- Datum: wrist centre; x back to the forearm, y along the bend axis.
- Job: joins the forearm to a hand that swings ±125° about y, and houses two gear trains.
- Forearm neck: face at x = 220, 176 mm across, 88 mm spigot, eight M10 on a 152 mm circle, four above and four below, 22° apart.
- Hand: 72 mm radius, y = ±64. Its arm, square to y, is 64 mm in radius out to 130 mm from the datum, then widens evenly to 93 mm at 139 mm.
- Bend reducer: seat at y = 92, 186 mm flange, 152 mm pilot, twelve M8 on 170 mm.
- Three bearing cartridges along y: 86 mm, with 108 mm flanges, each held by four M5 on 97 mm, seated at y = ±110 for x = 150, and y = −110 for x = 0.
- Gears from y = ±130 outward, under covers seated at y = ±128: radius 102 at x = 0 and 52 at x = 150.
- Mitre gears, radius 41, at x = 150.
- Peak: 2,500 N m bend, 2,400 N m roll.
- Grease inside; weight counts.
- 300 yearly.

The hand needs support on both sides, so the body is a fork. One casting keeps both cheeks in line; bolted cheeks would have to be aligned at each assembly. A356 keeps the end of the arm light, and a sand mould with one core suits 300 a year. The core is glued up from pieces, as sand lies on both sides of the bridge's wall and of the boss round the cartridge at x = 0.

The cheeks stand 134 mm apart, 3 mm clear of the hand on each side. Each is a keyhole in outline: a 128 mm radius round the large gear, running out into a 74 mm tail round the small one. The gears run just outside the cheeks, under the covers. The openings behind them have radii of 107 and 57 mm, 5 mm more than the gears. The rims left at the covers, about 18 and 14 mm wide after draft, take M5 screws.

Behind the hand, a round bridge of 54 mm radius joins the cheeks. It holds the mitre gears, with 10 mm of wall round their room, and runs into an 18 mm flange for the neck.

Seats and bores are milled from five sides. The rest stays as cast.

CAD program (CadQuery, mm):

```python
"""Wrist body."""

import math
import cadquery as cq

DRAFT = 1.5
STOCK = 4  # on the machined faces of castings
LEAD_IN = 0.8
POINT = 140  # of drills
PITCH = {5: 0.8, 8: 1.25}
CLEARANCE = {10: 11}


def facing(z_dir, x_dir):
    return lambda x=0, y=0, z=0: cq.Plane(origin=(x, y, z), xDir=x_dir, normal=z_dir)


far, near = facing((0, 1, 0), (1, 0, 0)), facing((0, -1, 0), (1, 0, 0))
back = facing((1, 0, 0), (0, 1, 0))


def polar(radius, angle, about=(0, 0)):
    return about[0] + radius * math.cos(math.radians(angle)), about[1] + radius * math.sin(math.radians(angle))


def circle(pcd, count, start=0):
    return tuple(polar(pcd / 2, start + 360 * k / count) for k in range(count))


def revolved(corners):
    """A round about Z from its half section (r, z)."""
    return cq.Workplane("XZ").polyline(corners).close().revolve(360, (0, 0, 0), (0, 1, 0)).val()


def seat(at, d, floor, top, lead=0):
    """A round face or bore from floor to top, measured along the normal of at. One with a lead-in is a fit."""
    r = d / 2
    corners = [(0, floor), (r, floor), (r, top - lead), (r + lead, top), (0, top)]
    return cq.Workplane(obj=revolved(list(dict.fromkeys(corners))).moved(cq.Location(at)))


def tapped(at, face, size, long, grip, spots):
    """Tapped holes for a pattern of socket screws, down from the height face over at."""
    pitch = PITCH[size]
    r, core = size / 2, round(size - pitch + 0.01, 1) / 2
    depth = math.ceil(long - grip + 1.6 * pitch)
    drill_depth = depth + 2 * pitch
    tip_depth = drill_depth + core / math.tan(math.radians(POINT / 2))
    hole = revolved([(0, 0), (r, 0), (r, -depth), (core, -depth), (core, -drill_depth), (0, -tip_depth)])
    return cq.Workplane(at).workplane(offset=face).pushPoints(spots).eachpoint(lambda spot: hole.moved(spot), True)


MITRE_APEX, WRIST_FLANGE = 150, 220  # back from the wrist centre
WRIST_R = 128
TAIL_R = 74
CHEEK_IN = 67
CHEEK_OUT = 128
BRIDGE_R = 54
ROOM_R, TAIL_ROOM_R = 107, 57
NECK_D, NECK_SPIGOT, WRIST_FLANGE_THICK = 176, 88, 18
CARTRIDGE_D, CARTRIDGE_FLANGE, CARTRIDGE_NOSE, CARTRIDGE_SEAT, CARTRIDGE_END = 86, 108, 51, 110, 118
REDUCER_D, REDUCER_PILOT, BEND_SEAT = 186, 152, 92

# size, length, grip and spots of the screws
REDUCER_BOLTS = (8, 35, 19, circle(170, 12, 15))
CARTRIDGE_SCREWS = (5, 16, CARTRIDGE_END - CARTRIDGE_SEAT, circle(97, 4, 45))
WRIST_COVER_SCREWS = (5, 35, 23, tuple(polar(116, a) for a in range(45, 316, 45)) + tuple(polar(64, a, (MITRE_APEX, 0)) for a in (-75, 0, 75)))
WRIST_BOLT_SPOTS = tuple(polar(76, a + side) for a in (57, 79, 101, 123) for side in (0, 180))


def keyhole(plane, big, small, blend=30):
    """The outline of a wrist cheek: a disc on the bend axis that runs out into a tail round the mitres."""
    x = math.sqrt((big + blend) ** 2 - (small + blend) ** 2)
    tx, ty = x * big / (big + blend), (small + blend) * big / (big + blend)
    return (
        plane.moveTo(MITRE_APEX, -small)
        .threePointArc((MITRE_APEX + small, 0), (MITRE_APEX, small))
        .lineTo(x, small)
        .tangentArcPoint((tx, ty), relative=False)
        .threePointArc((-big, 0), (tx, -ty))
        .tangentArcPoint((x, -small), relative=False)
        .close()
    )


# The cheeks, drawn both ways from the parting
body = keyhole(cq.Workplane(far()), WRIST_R, TAIL_R).extrude(CHEEK_OUT, taper=DRAFT)
body = body.union(keyhole(cq.Workplane(near()), WRIST_R, TAIL_R).extrude(CHEEK_OUT, taper=DRAFT))

# The neck flange is cast on its side, with draft on its inner face
flange_in = WRIST_FLANGE - WRIST_FLANGE_THICK - STOCK - 0.7
half = NECK_D / 2 + 2
fall = half * math.tan(math.radians(1.1))
flange = (
    cq.Workplane("XY")
    .polyline([(flange_in, 0), (flange_in + fall, -half), (WRIST_FLANGE + STOCK, -half),
               (WRIST_FLANGE + STOCK, half), (flange_in + fall, half)])
    .close()
    .extrude(half, both=True)
    .intersect(cq.Workplane(back(WRIST_FLANGE - 30)).circle(NECK_D / 2).extrude(40))
)
body = body.union(flange)

# The gap of the fork, with the bridge left standing
gap_end = WRIST_FLANGE - WRIST_FLANGE_THICK - 3
gap = cq.Workplane("XY").box(gap_end + 170, 2 * CHEEK_IN, 340).translate(((gap_end - 170) / 2, 0, 0))
bridge = (
    cq.Workplane("XZ")
    .center(MITRE_APEX + 50, 0)
    .slot2D(100 + 2 * BRIDGE_R, 2 * BRIDGE_R)
    .extrude(CHEEK_IN + 1, both=True)
)
body = body.cut(gap.cut(bridge))

# The gear rooms
for side in (far(), near()):
    room = cq.Workplane(side).workplane(offset=CARTRIDGE_SEAT + STOCK)
    body = body.cut(keyhole(room, ROOM_R, TAIL_ROOM_R).extrude(50, taper=DRAFT))

trough = (
    cq.Workplane(near(y=-CHEEK_IN - 20))
    .circle(ROOM_R - 2)
    .circle(60)
    .extrude(33)
    .faces(">Y")
    .edges()
    .fillet(5)
    .intersect(cq.Workplane("XY").box(400, 400, 400).translate((85 - 200, 0, 0)))
)
body = body.cut(trough)

mitre_room = revolved([(0, -120), (38, -120), (38, -54), (44, -48), (44, 48), (38, 54), (38, 120), (0, 120)])
body = body.cut(cq.Workplane(obj=mitre_room.moved(cq.Location(far(MITRE_APEX)))))

# Cover screws
for side in (far(), near()):
    body = body.cut(tapped(side, CHEEK_OUT, *WRIST_COVER_SCREWS))

# Seat of the bend reducer
body = body.cut(seat(far(), REDUCER_D + 3, BEND_SEAT, BEND_SEAT + 24))
body = body.cut(seat(far(), REDUCER_PILOT, BEND_SEAT - 26, BEND_SEAT, LEAD_IN))
body = body.cut(tapped(far(), BEND_SEAT, *REDUCER_BOLTS))

# Seats of the bearing cartridges
for at, floor in (
    (far(MITRE_APEX), CARTRIDGE_NOSE - 3),
    (near(MITRE_APEX), CARTRIDGE_NOSE - 3),
    (near(), CHEEK_IN - 1),
):
    body = body.cut(seat(at, CARTRIDGE_FLANGE + 3, CARTRIDGE_SEAT, CARTRIDGE_SEAT + 10))
    body = body.cut(seat(at, CARTRIDGE_D, floor, CARTRIDGE_SEAT, LEAD_IN))
    body = body.cut(tapped(at, CARTRIDGE_SEAT, *CARTRIDGE_SCREWS))

# The neck's joint face, spigot bore and bolts
body = body.cut(seat(back(), NECK_D + 6, WRIST_FLANGE, WRIST_FLANGE + STOCK + 3))
body = body.cut(seat(back(), NECK_SPIGOT, WRIST_FLANGE - 8, WRIST_FLANGE, LEAD_IN))
body = body.cut(seat(back(), 86, MITRE_APEX + 10, WRIST_FLANGE - 8))
body = body.cut(
    cq.Workplane(back(WRIST_FLANGE))
    .pushPoints(WRIST_BOLT_SPOTS)
    .circle(CLEARANCE[10] / 2)
    .extrude(-(WRIST_FLANGE_THICK + 3))
)

# Slots for the bolt heads behind the flange
slot = (
    cq.Workplane("XY")
    .box(20, 2 * CHEEK_IN - 2, 36, centered=(True, True, False))
    .edges("|Z")
    .fillet(8.5)
    .translate((WRIST_FLANGE - WRIST_FLANGE_THICK - 10, 0, BRIDGE_R + 0.5))
)
body = body.cut(slot).cut(slot.mirror("XY"))

result = body
```
